Design the piece that holds a 1.75 kg touchscreen on top of a mast. 300 a year, indoors, hidden under a hood.

Origin: the centre of the mast's flat top, y rearwards, z up.
- The screen's back is centred at y 8, z 96 and leans back 17 degrees. It has VESA 75 holes for M4, and two sockets at x ±22, 62 mm below its centre, that stand out 6 mm.
- M6 screws come up through the top at x ±49, y 10.
- Two 4 mm leads rise at x ±22, y 10; the piece must slide in round them.
- The hood fixes to it from behind with M4 screws at x ±49, 62 mm below the screen's centre. Inside, the hood is free to y 30 and to 55 mm above that centre.

Someone may push the screen's top edge, 116 mm above its centre, forwards with 200 N.

The push sets the section. The weakest place is level with the sockets, 178 mm below the loaded edge, where it makes 36 N m. A slot of 66 x 18 mm for the plugs and two M4 threads leave 50 mm of a 124 mm wide strip. At 6 mm thick that gives 120 MPa, about half the yield of S235. At 4 mm it would be 270 MPa and would bend for good.

So it is one laser-cut strip of 6 mm steel with a single bend, which sets the 17 degree lean. The leg ends 52 mm above the screen's centre, inside the hood.

The foot runs back to y 27. A notch, 54 mm wide and 20 mm deep, opens its rear edge, so it slides round the leads. The M6 and M4 threads are cut straight into the steel, which saves nuts where no spanner reaches. Zinc plating is enough under the hood.

CAD program (build123d, mm):

```python
"""Screen bracket."""

import math
from collections import namedtuple
from build123d import *

UP = (0, 0, 1)
PORT = (1, 0, 0)
SIDES = (1, -1)  # left, right
ON_BASE = (Align.CENTER, Align.CENTER, Align.MIN)
PITCH = {3: 0.5, 4: 0.7, 5: 0.8, 6: 1, 8: 1.25}  # ISO metric coarse
CORE = {3: 2.5, 4: 3.3, 5: 4.2, 6: 5, 8: 6.8}
CLEARANCE = {3: 3.4, 4: 4.5, 5: 5.5, 6: 6.6, 8: 9}
SINK = 2.24  # head of ISO 10642 over its size


def sin(degrees):
    return math.sin(math.radians(degrees))


def cos(degrees):
    return math.cos(math.radians(degrees))


MAST_Y = -440
MAST_TOP = 1072
CAP_T = 6
SCREEN_T = 26
SCREEN_Y, SCREEN_Z, SCREEN_TILT = -457, 1182, 17
VESA = 75  # VESA MIS-D 75, M4
BRACKET_T, BRACKET_W, BRACKET_REACH, BRACKET_HEEL, BRACKET_SCREW_X = 6, 124, 52, -413, 49
SOCKET_DROP = 62
SLOT_W = 66
SLOT_D = 18
SLOT_Y = -430
NOTCH_W, NOTCH_FROM, NOTCH_R = 54, -433, 3  # the bracket's foot slides round the two leads
CAP_TOP = MAST_TOP + CAP_T
SCREEN = Location((0, SCREEN_Y, SCREEN_Z), (90 - SCREEN_TILT, 0, 0))
Holes = namedtuple("Holes", "points along d depth tap sink ream blind", defaults=(0, 0, False, False))
Strip = namedtuple("Strip", "start heading folds")  # a fold is a length, or (angle, radius); the metal lies on its left


def corners(x, y, centre=(0, 0)):
    return [(centre[0] + i * x, centre[1] + j * y) for i in SIDES for j in SIDES]


def level(points, z):
    return [(x, y, z) for x, y in points]


def tapped(size, points, along, depth, blind=True):
    return Holes(points, along, CORE[size], depth, tap=size, blind=blind)


def passing(size, points, along, depth, sunk=False):
    return Holes(points, along, CLEARANCE[size], depth, sink=SINK * size * sunk)


def facing(point, way):
    return Location(Plane(origin=point, z_dir=way))


def drilled_depth(holes):
    return holes.depth + 3 * PITCH.get(holes.tap, 0) if holes.blind else holes.depth


def drill(*patterns):
    """Cuts patterns of holes from the part that is being built."""
    for holes in patterns:
        radius = (holes.tap or holes.d) / 2
        with Locations(*[facing(point, holes.along) for point in holes.points]):
            Cylinder(radius, holes.depth, align=ON_BASE, mode=Mode.SUBTRACT)
            if holes.sink:
                Cone(holes.sink / 2, radius, holes.sink / 2 - radius, align=ON_BASE, mode=Mode.SUBTRACT)
            if holes.blind:
                Cylinder(holes.d / 2, drilled_depth(holes), align=ON_BASE, mode=Mode.SUBTRACT)
                with Locations((0, 0, drilled_depth(holes))):
                    Cone(holes.d / 2, 0, 0.3 * holes.d, align=ON_BASE, mode=Mode.SUBTRACT)


def stations(strip, inset=0):
    """Point and heading at both ends of every fold, on a line that runs inset to the left."""
    at, heading = Vector(strip.start), strip.heading
    found = [(at, heading)]
    for fold in strip.folds:
        angle, reach = (fold[0], 2 * fold[1] * abs(sin(fold[0] / 2))) if isinstance(fold, tuple) else (0, fold)
        at, heading = at + Vector(cos(heading + angle / 2), sin(heading + angle / 2)) * reach, heading + angle
        found.append((at, heading))
    return [(at + Vector(-sin(heading), cos(heading)) * inset, heading) for at, heading in found]


def trace(strip, inset):
    marks = stations(strip, inset)
    for (a, heading), (b, _), fold in zip(marks, marks[1:], strip.folds):
        if isinstance(fold, tuple):
            TangentArc(a, b, tangent=(cos(heading), sin(heading)))
        else:
            Line(a, b)


def band(strip, near, far):
    """The section of a folded strip, between two insets."""
    with BuildSketch() as section:
        with BuildLine():
            trace(strip, near)
            trace(strip, far)
            for end in (0, -1):
                Line(stations(strip, near)[end][0], stations(strip, far)[end][0])
        make_face()
    return section.sketch


BRACKET_FEET = [(s * BRACKET_SCREW_X, SLOT_Y - MAST_Y) for s in SIDES]
HEAD = Pos(0, MAST_Y, CAP_TOP)  # origin of the bracket
BACK = Plane(HEAD.inverse() * SCREEN * Pos(0, 0, -SCREEN_T))  # the screen's back, seen from there
BEHIND = tuple(-BACK.z_dir)
BRACKET_SETBACK = 2 * BRACKET_T * math.tan(math.radians((90 + SCREEN_TILT) / 2))
BRACKET_DROP = BACK.origin.Z / cos(SCREEN_TILT)
BRACKET_TIP = BACK.from_local_coords((0, BRACKET_REACH))
BRACKET_KNEE = BACK.from_local_coords((0, -BRACKET_DROP)).Y
BRACKET = Strip((BRACKET_TIP.Y, BRACKET_TIP.Z), 270 - SCREEN_TILT, [BRACKET_REACH + BRACKET_DROP - BRACKET_SETBACK, (90 + SCREEN_TILT, 2 * BRACKET_T), BRACKET_HEEL - MAST_Y - BRACKET_KNEE - BRACKET_SETBACK])
HOOD_SCREWS = [(s * BRACKET_SCREW_X, -SOCKET_DROP) for s in SIDES]
BRACKET_CUT_HOLES = [passing(4, [BACK.from_local_coords(p) for p in corners(VESA / 2, VESA / 2)], BEHIND, BRACKET_T)]
BRACKET_HOLES = [tapped(4, [BACK.from_local_coords(p) for p in HOOD_SCREWS], BEHIND, BRACKET_T, blind=False), tapped(6, level(BRACKET_FEET, 0), UP, BRACKET_T, blind=False)]
BRACKET_SLOT = Plane(BACK.from_local_coords((0, -SOCKET_DROP)), x_dir=PORT, z_dir=BEHIND)
BRACKET_NOTCH, NOTCH_L = Plane((0, BRACKET_HEEL - MAST_Y, 0)), 2 * (BRACKET_HEEL - NOTCH_FROM)

with BuildPart() as bracket:
    with BuildSketch(Plane.YZ):
        add(band(BRACKET, 0, BRACKET_T))
    extrude(amount=BRACKET_W / 2, both=True)
    with BuildSketch(BRACKET_SLOT):
        SlotOverall(SLOT_W, SLOT_D)
    extrude(amount=BRACKET_T, mode=Mode.SUBTRACT)
    with BuildSketch(BRACKET_NOTCH):
        RectangleRounded(NOTCH_W, NOTCH_L, NOTCH_R)
    extrude(amount=BRACKET_T, mode=Mode.SUBTRACT)
    drill(*BRACKET_CUT_HOLES, *BRACKET_HOLES)

result = bracket.part
```
